- Carries two blade motors in a mower's cutting deck and takes away their heat, about 25 W each. Torque 0.32 N m each.
- Datum: midpoint between the motors; x runs through both axes, at ±91.1 mm.
- Each motor: 0.54 kg, 54 mm across, 16 mm pilot, four M4 screws on a 42 mm circle, turned 13.9° from x.
- Lies under the deck's roof. Six 4.2 mm screws: (122, 51.4), (140.7, −29.9), (−9.7, −54.9) and the same points turned half round.
- Four M4 bolts of the deck's links pass at (92.9, −39.6), (82.6, −56.7), (−78.4, 63.6), (−88.7, 46.5).
- A lift nut with a 30 mm flange goes through the middle.
- The deck's wall leaves 87 mm round the line between the motor axes.
- Spinning discs below stir wet air and clippings. 60,000 a year.

Heat decides the material: a plastic deck would keep it in, so the motors stand on aluminium. 5052 resists wet grass without a coating.

The plate follows both motors with round ends of 76 mm radius, 334 x 152 mm overall. Its underside offers about 0.045 m² to the stirred air. To shed 50 W at 40 K above the air it needs 28 W/m²K, which has to be tested with clippings on it.

It is flat and 2.5 mm thick. One stroke of a compound die cuts outline and holes together, so the motor spacing, which keeps the blades apart, doesn't depend on a second set-up. The pilot holes are 16.2 mm, the screw holes 4.5 mm, and a 32 mm hole in the middle lets the nut through.

CAD program (CadQuery, mm):

```python
"""Motor plate. It carries both blade motors, and sheds their heat into the air that the discs stir."""

import math
import cadquery as cq

SIDES = (-1, 1)
CLEAR = 4.5


def mirrored(*spots):
    """The spots on +x, each followed by its twin on -x."""
    return [(side * x, *rest) for x, *rest in spots for side in (1, -1)]


def polar(r, count, start=0, x=0, y=0):
    turns = [math.radians(start + 360 * k / count) for k in range(count)]
    return [(x + r * math.cos(t), y + r * math.sin(t)) for t in turns]


DISCS = [(-78, -47), (78, 47)]
CUTTER_PILOT = 16
SHEET_R, SHEET_T, NUT_WAY = 76, 2.5, 32  # the motor plate, and its hole for fitting the lift nut
SHEET_SCREWS = [(side * x, side * y) for x, y in ((78, 107), (136, 47), (20, -52)) for side in SIDES]
LINK_X = 114
DECK_PIVOT_Y = 4
BRACKET_NUTS = mirrored((10, 14))

DECK_SWEEP = math.degrees(math.atan2(DISCS[1][1] - DISCS[0][1], DISCS[1][0] - DISCS[0][0]))
DECK_BOLTS = [(side * (LINK_X - y), DECK_PIVOT_Y + x) for side in SIDES for x, y in BRACKET_NUTS]
DECK_REACH = math.hypot(*DISCS[1])
CUTTER_BOLTS = [spot for x, y in DISCS for spot in polar(21, 4, 45, x, y)]

# An outline round both discs, with x through their axes.
plate = (
    cq.Workplane("XY")
    .box(2 * (DECK_REACH + SHEET_R), 2 * SHEET_R, SHEET_T, centered=(True, True, False))
    .edges("|Z")
    .fillet(SHEET_R - 0.5)
)

# The motor plate's holes by diameter, with x through the discs' axes.
plate = (
    plate.transformed(rotate=(0, 0, -DECK_SWEEP))
    .pushPoints(DISCS)
    .circle((CUTTER_PILOT + 0.2) / 2)
    .cutBlind(SHEET_T)
    .pushPoints([(0, 0)])
    .circle(NUT_WAY / 2)
    .cutBlind(SHEET_T)
    .pushPoints(SHEET_SCREWS + DECK_BOLTS + CUTTER_BOLTS)
    .circle(CLEAR / 2)
    .cutBlind(SHEET_T)
)

result = plate
```
